This tank holds 60 L (60 kg) of fertiliser granules in a farm drone; 500 a year. Sizes in mm, from the outlet's axis: y rearward, heights above ground.

- Frame: side beams leave x = ±145 free up to z = 590. Cross beam and nose end at y = -165; the battery starts at y = 216.
- Supports: seats 36 wide at x = ±160, y = -60 to 100, top at z = 620, with M6 screws at y = -40 and 80.
- Spreader: its drum, 210 inside, slides up over the outlet to z = 195. Three M5 bolts enter at z = 184.5, at -10°, 90° and 190°. An agitator reaches in from below, 80 across and up to z = 220. Its feet, 171 across, turn below the outlet, over ports that reach out to 180 across.
- Lid: hinge screws on the rear at x = ±40, catch screws in front at x = ±36, all M4 at z = 856.
- Mouth below z = 950, wide enough for a bag and for a hand to reach the supports.
- Full thrust loads the supports with about 1.3 kN, spreader included.
- Fertiliser, sun, hosing.

A large closed body with a narrow neck can't leave a core, and 500 a year suits rotomoulding. HDPE resists fertiliser and takes knocks. It must be a UV-stabilised grade, for plain HDPE turns brittle in the sun. The wall is 3.5 mm.

The frame sets the shape. A waist 276 mm wide drops between the beams, with 7 mm free on each side. Above them the belly widens to 494 mm, and the step between the two forms the shoulders that lie on the seats. Waist and belly hold about 51 L, and funnel and transitions bring it to about 65 L.

A funnel of 35° leads to the 202 mm neck, which has a 176 mm opening over the spreader's ports. Whether the last granules slide off that slope needs a test. The shoulders are flat inside, so about 1 L stays lying on them until a hand sweeps it down through the mouth.

The main outside edges are rounded to at least 9 mm and hollow ones to 3 mm, so that the powder builds an even wall. Shallow sunk panels stiffen the front faces. The sides and the rear are plain, and how far the waist's sides bulge toward the beams when the tank is full needs a test.

Mouth, outlet and screw holes are cut after moulding. The shoulder holes are 12 mm, for 10 mm sleeves that keep the screws from crushing the plastic. The mouth is 332 x 204 mm.

The model, in build123d:

```python
"""Hopper."""

import functools
import math
from build123d import *

ARM_Z = 560
CLEAR = {3: 3.4, 4: 4.5, 5: 5.5, 6: 6.6, 8: 8.2}
BEAM_H = 60
BEAM_TOP = ARM_Z + BEAM_H / 2
RAIL_X = 160
CELL_Y = (-160, -40)
CELL_H = 25
SEAT_T = 5
SLEEVE_OD = 10
RIVET_NUT_D = 7
HOPPER_Y, HOPPER_WALL, HOPPER_R, HOPPER_HOLLOW_R = -120, 3.5, 9, 3
SHOULDER_Z = BEAM_TOP + CELL_H + SEAT_T
HOPPER_BELLY = [(SHOULDER_Z, 192, -160, 200, 94, 100), (670, 247, -160, 200, 134, 134), (811, 247, -160, 200, 134, 134), (836, 212, -136, 140, 132, 150)]
COLLAR_W, COLLAR_Y, COLLAR_TOP, MOUTH_RIM = 197, (-132, 134), 874, 31
WAIST_W, WAIST_Y, WAIST_CORNER = 138, (-149, 189), 44
OUTLET_D, OUTLET_Z, OUTLET_BORE, FUNNEL_Z, FUNNEL_SLOPE = 202, 164, 176, 201, 35
PANEL_DEPTH = 5
BREATHER_AT, BREATHER_D = (115, 860), 3  # two small holes in the collar, under the lid's rim
LID_SCREW_X = 40
LID_SCREW_Z = 856
CATCH_SCREW_X = 36
NECK_BOLTS = (-10, 90, 190)
NECK_BOLT_Z = 184.5


def sin(degrees):
    return math.sin(math.radians(degrees))


def cos(degrees):
    return math.cos(math.radians(degrees))


def tan(degrees):
    return math.tan(math.radians(degrees))


def polar(r, degrees, about=(0, 0)):
    return (about[0] + r * cos(degrees), about[1] + r * sin(degrees))


def outline(corners, inset=0, z=0):
    """A face from corners (x, y, radius) that run anticlockwise, its sides moved in by inset."""
    points, ends = [Vector(c[0], c[1], z) for c in corners], []
    for k, corner in enumerate(corners):
        come, go = (points[k] - points[k - 1]).normalized(), (points[(k + 1) % len(points)] - points[k]).normalized()
        turn = math.atan2(come.cross(go).Z, come.dot(go))
        inward = Vector(0, 0, 1).cross(come + go).normalized()
        tip = points[k] + inward * (inset / math.cos(turn / 2))
        r = max(corner[2] - inset * math.copysign(1, turn), 0.5) if len(corner) > 2 and corner[2] else 0
        run = r * abs(math.tan(turn / 2))
        ends.append((tip - come * run, tip + inward * math.copysign(r / math.cos(turn / 2) - r, turn), tip + go * run))
    edges = []
    for k, (start, middle, end) in enumerate(ends):
        if (end - start).length > 1e-6:
            edges.append(Edge.make_three_point_arc(start, middle, end))
        if (ends[(k + 1) % len(ends)][0] - end).length > 1e-6:
            edges.append(Edge.make_line(end, ends[(k + 1) % len(ends)][0]))
    return Face(Wire(edges))


def oblong(x0, x1, y0, y1, r=0):
    return [(x0, y0, r), (x1, y0, r), (x1, y1, r), (x0, y1, r)]


def both_sides(half):
    """Corners on the +x side, rising in y, and their mirror images."""
    return [*half, *[(-c[0], *c[1:]) for c in reversed(half)]]


def skin(*faces):
    """A solid ruled from face to face."""
    return Solid.make_loft([f.outer_wire() for f in faces], ruled=True)


def rod(at, way, d, length):
    return Solid.make_cylinder(d / 2, length, Plane(at, z_dir=way))


def drill(points, way, d, depth):
    add([rod(p, way, d, depth) for p in points], mode=Mode.SUBTRACT)


def edges_between(solid, z0, z1):
    return [e for e in solid.edges() if z0 < e.bounding_box().min.Z and e.bounding_box().max.Z < z1]


def hollow_edges(solid, edges):
    normals = {edge: [] for edge in edges}
    for face in solid.faces():
        for edge in filter(normals.__contains__, face.edges()):
            normals[edge].append(face.normal_at(edge @ 0.5))
    return [edge for edge, n in normals.items() if n[0].dot(n[-1]) < 0.9 and solid.is_inside(edge @ 0.5 + (n[0] - n[-1]).normalized() * 0.5)]


UP = (0, 0, 1)


def octagon(w, front, rear, front_flat, rear_flat, front_slope=0.75, rear_slope=1.15, r=0):
    return both_sides([(front_flat, front, r), (w, front + (w - front_flat) * front_slope, r), (w, rear - (w - rear_flat) * rear_slope, r), (rear_flat, rear, r)])


def collar_plan(r=20):
    return octagon(COLLAR_W, *COLLAR_Y, COLLAR_W - 60, COLLAR_W - 30, 0.75, 1, r)


def softened(solid, t):
    """A convex block with its edges rounded, less the wall t."""
    core = Solid.make_box(1000, 1000, 1000, Plane((-500, -500, 0)))
    for face in solid.faces():
        core = core.split(Plane(face.center() - face.normal_at() * HOPPER_R, z_dir=face.normal_at()), Keep.BOTTOM)
    return core.offset_3d([], HOPPER_R - t, kind=Kind.ARC)


def hopper_panels():
    """Each sunk panel: the plane of its face and its corners."""
    _, w, front, _, flat, _ = HOPPER_BELLY[1]
    slant = Vector(w - flat, (w - flat) * 0.75, 0)
    panels = [(Plane((0, front, 0), x_dir=(1, 0, 0), z_dir=(0, -1, 0)), oblong(-98, 98, 688, 787, 20))]
    for s in (-1, 1):
        panels.append((Plane((s * (flat + slant.X / 2), front + slant.Y / 2, 0), x_dir=(slant.X, s * slant.Y, 0), z_dir=(s * slant.Y, -slant.X, 0)), oblong(-44, 44, 684, 794, 20)))
        panels.append((Plane((s * 52, WAIST_Y[0], 0), x_dir=(1, 0, 0), z_dir=(0, -1, 0)), oblong(-23, 23, 342, 580, 12)))
    return panels


@functools.cache
def hopper_blocks():
    belly = skin(*[outline(octagon(*row), z=z) for z, *row in HOPPER_BELLY])
    collar = skin(*[outline(collar_plan(0), z=z) for z in (790, COLLAR_TOP)])
    return {t: [softened(belly, t), softened(collar, t)] for t in (0, HOPPER_WALL)}


@functools.cache
def hopper_body(t):
    """The closed moulding's outside, or with the wall t its inside."""
    waist = octagon(WAIST_W, *WAIST_Y, WAIST_W - WAIST_CORNER, WAIST_W - WAIST_CORNER, 1, 1, 25)
    r, knee = OUTLET_D / 2 - t, FUNNEL_Z + t * tan(45 - FUNNEL_SLOPE / 2)
    blocks = hopper_blocks()[t]
    with BuildPart() as body:
        add(skin(outline(waist, t, OUTLET_Z - 1), outline(waist, t, SHOULDER_Z + 30)))
        funnel = [(0, OUTLET_Z + t), (r, OUTLET_Z + t, HOPPER_R - t), (r, knee, 6 + t), (260, knee + (260 - r) * tan(FUNNEL_SLOPE)), (260, 700), (0, 700)]
        revolve(Plane.XZ * outline(funnel), mode=Mode.INTERSECT)
        fillet(edges_between(body.part, FUNNEL_Z + 14, 330), HOPPER_R - t)
        add(blocks)
        for plane, corners in hopper_panels():
            add(skin(plane * outline(corners, -1 - 0.41 * t, 1 - t), plane * outline(corners, PANEL_DEPTH - 0.41 * t, -PANEL_DEPTH - t)), mode=Mode.SUBTRACT)
        fillet(hollow_edges(body.solid(), edges_between(body.part, 335, HOPPER_BELLY[-1][0] + 1)), HOPPER_HOLLOW_R + t)
    return body.part


def hopper_holes():
    """Place, direction and diameter of each hole that is drilled after moulding."""
    holes = [((s * RAIL_X, y - HOPPER_Y, SHOULDER_Z), UP, SLEEVE_OD + 2) for s in (-1, 1) for y in CELL_Y]
    holes += [((*polar(OUTLET_D / 2, a), NECK_BOLT_Z), (-cos(a), -sin(a), 0), RIVET_NUT_D) for a in NECK_BOLTS]
    holes += [((s * LID_SCREW_X, COLLAR_Y[1], LID_SCREW_Z), (0, -1, 0), CLEAR[4]) for s in (-1, 1)]
    holes += [((s * BREATHER_AT[0], COLLAR_Y[0], BREATHER_AT[1]), (0, 1, 0), BREATHER_D) for s in (-1, 1)]
    return holes + [((s * CATCH_SCREW_X, COLLAR_Y[0], LID_SCREW_Z), (0, 1, 0), CLEAR[4]) for s in (-1, 1)]


outside, inside = hopper_body(0), hopper_body(HOPPER_WALL)
with BuildPart() as hopper:
    add(outside)
    add(inside, mode=Mode.SUBTRACT)
    extrude(outline(collar_plan(40), MOUTH_RIM, COLLAR_TOP - 10), 20, mode=Mode.SUBTRACT)
    drill([(0, 0, OUTLET_Z - 1)], UP, OUTLET_BORE, 10)
    for at, way, d in hopper_holes():
        drill([Vector(at) - Vector(way)], way, d, 8)

result = hopper.part
```
